Two of these join the landing gear of a 12 kg helicopter to its frame, and also tie the frame's two side plates together, 64 mm apart. Each receives the level middle of a bent tube, 12.7 mm across, which runs crosswise below both plates and is held by two M3 bolts through its axis, 20 mm either side of the middle; each plate is held by two M3 screws, 12 mm apart and 12.85 mm above the tube's axis. A hard landing on one side pushes the tube up with 203 N, 191.5 mm from the middle. The bolts also hold a sheet-metal rack against one flat side of the part, and 40 parts are needed a year.

The landing load wants to lever the tube out of its seat, so the saddle holds it along the full 64 mm. Its outer edge and the far bolt then share the moment: 203 × 159.5 / 52 = 623 N on that bolt. Spread over two cheeks 3.6 mm thick, this is 29 MPa in the bolt holes, which 6061 carries easily.

The seat is a plain square channel, 12.8 mm wide, so an ordinary end mill cuts it and the tube bears on its flat roof. The cheeks reach 4.65 mm below the bolts' axis. Above the channel 10 mm of solid bar remains, with two M3 threads 8 mm deep in each end for the side plates. The body is 20 mm wide with flat sides, against which the rack can be clamped. It is milled on a carrier, and the cross holes are drilled in a jig.

The model, in FreeCAD:

```python
"""Bow saddle, with its channel downward. The tube's axis runs along y at z = -3.35."""

import FreeCAD as App
import Part
from FreeCAD import Vector

PITCH = {2: 0.4, 2.5: 0.45, 3: 0.5, 4: 0.7, 5: 0.8, 6: 1, 8: 1.25}
CLEAR = {2: 2.4, 2.5: 2.9, 3: 3.4, 4: 4.5, 5: 5.5}
HALF = 32  # half the room between the side frames
BAR_W, BAR_H, BAR_GROOVE, BAR_SCREWS, BAR_SCREW_Z, BAR_BOLT, SADDLE_CHEEK = 20, 13, 3, 6, 9.5, 20, 8
GEAR_D = 12.7
X, Y = Vector(1, 0, 0), Vector(0, 1, 0)


def hole(shape, start, way, d, depth):
    return shape.cut(Part.makeCylinder(d / 2, depth, start, way))


def tapped(shape, start, way, d, depth):
    """A blind thread, with its tap drill three pitches deeper."""
    shape = hole(shape, start, way, d, depth)
    return hole(shape, start, way, d - PITCH[d], depth + 3 * PITCH[d])


def block(x0, x1, y0, y1, z0, z1):
    return Part.makeBox(x1 - x0, y1 - y0, z1 - z0, Vector(x0, y0, z0))


def frame_threads(shape, x, z):
    for side in (1, -1):
        shape = tapped(shape, Vector(x, side * HALF, z), Y * -side, 3, 8)
    return shape


bar = block(-BAR_W / 2, BAR_W / 2, -HALF, HALF, -SADDLE_CHEEK, BAR_H)
bar = bar.cut(block(-GEAR_D / 2 - 0.05, GEAR_D / 2 + 0.05, -HALF, HALF, -SADDLE_CHEEK, BAR_GROOVE))
for side in (1, -1):
    bar = frame_threads(bar, side * BAR_SCREWS, BAR_SCREW_Z)
    bar = hole(bar, Vector(-BAR_W / 2, side * BAR_BOLT, BAR_GROOVE - GEAR_D / 2), X, CLEAR[3], BAR_W)

result = bar
Part.show(result)
```
